Pilot gas has to get from a fryer's gas valve to its pilot burner, both with compression fittings for 1/4 inch tube that grip about 10 mm. From the valve's outlet, which faces down, the pilot's fitting also faces down and lies 78 mm to the right, 35 mm back and 315 mm up. In between are the valve's body (8 mm to the left to 94 mm to the right, 8 mm ahead to 82 mm back, 10 to 82 mm up), its 27 mm inlet elbow leaving to the left 58 mm back and 46 mm up, and a 42.4 mm drain pipe running front to back 88 mm to the right and 225 mm up. The burners nearby make the space hot; 2,000 a year.

Both fittings face down, so the line must leave downwards, turn under the valve and come up again. I take it round the valve's left side, 28 mm from the outlet, and 35 mm back, where it passes 6.5 mm in front of the inlet elbow. Higher up it slants to the right, rises past the drain pipe with 5.6 mm between them, and ends straight under the pilot.

It is stainless 304 tube, 6.35 mm outside with a 0.9 mm wall, which fits the ferrules and stands the heat beside the burners. One piece without joints leaves only the two fittings that could leak.

All six bends have a 16 mm centre-line radius, 2.5 diameters, so one tool on the tube bender makes them. Each end keeps more than 25 mm straight, enough for the nut and ferrule to slide on. The tube is about 480 mm long.

The model, in CadQuery:

```python
"""Pilot line, where it lies in the fryer: x to the right from the fryer's middle, y back from the cabinet's front, z up from the cabinet's top.

The mouth of the valve's outlet is at (-46, 173, -662); the tube starts 10 mm inside it.
"""

import cadquery as cq

Z = cq.Vector(0, 0, 1)
ENGAGE = 14
BURNER_PITCH = 84
DRAIN_X = BURNER_PITCH / 2
DRAIN_Z = -437
BURNER_Y = 130
MANIFOLD_Z = -553
DROP_X = 82
VALVE_Z = -616
VALVE_L = 102
ELBOW_F = 33
ELBOW_M = 48
UNION_M = 82
VALVE_X, VALVE_Y = DROP_X - ELBOW_M + ENGAGE - VALVE_L / 2, BURNER_Y + UNION_M - ENGAGE + ELBOW_F
TAP = (-43, -58, -46)
PILOT_X = DRAIN_X
PILOT_Y = 228
PILOT_Z = -335
PILOT_OUT = 20
PILOT_APART = 10
LINE_D, LINE_WALL, FERRULE = 6.35, 0.9, 10  # 1/4 inch tube


def bent(points, r):
    return cq.Wire.makePolygon([cq.Vector(p) for p in points]).fillet(r)


def pilot_line_path():
    """From the gas valve's pilot outlet, up beside the valve and round the drain to the pilot."""
    start = cq.Vector(VALVE_X, VALVE_Y, VALVE_Z) + cq.Vector(TAP) + Z * FERRULE
    x, y, z = PILOT_X - PILOT_APART, PILOT_Y - PILOT_OUT, PILOT_Z - 2
    low, left, aside = start.z - 48, start.x - 28, DRAIN_X - 30
    return bent([start, (start.x, start.y, low), (left, y, low), (left, y, MANIFOLD_Z), (aside, y, DRAIN_Z - 38), (aside, y, z - 70), (x, y, z - 32), (x, y, z)], 16)


path = pilot_line_path()
d = LINE_D
wall = LINE_WALL

result = (
    cq.Workplane("XY", origin=path.startPoint().toTuple())
    .circle(d / 2)
    .circle(d / 2 - wall)
    .sweep(path)
)
```
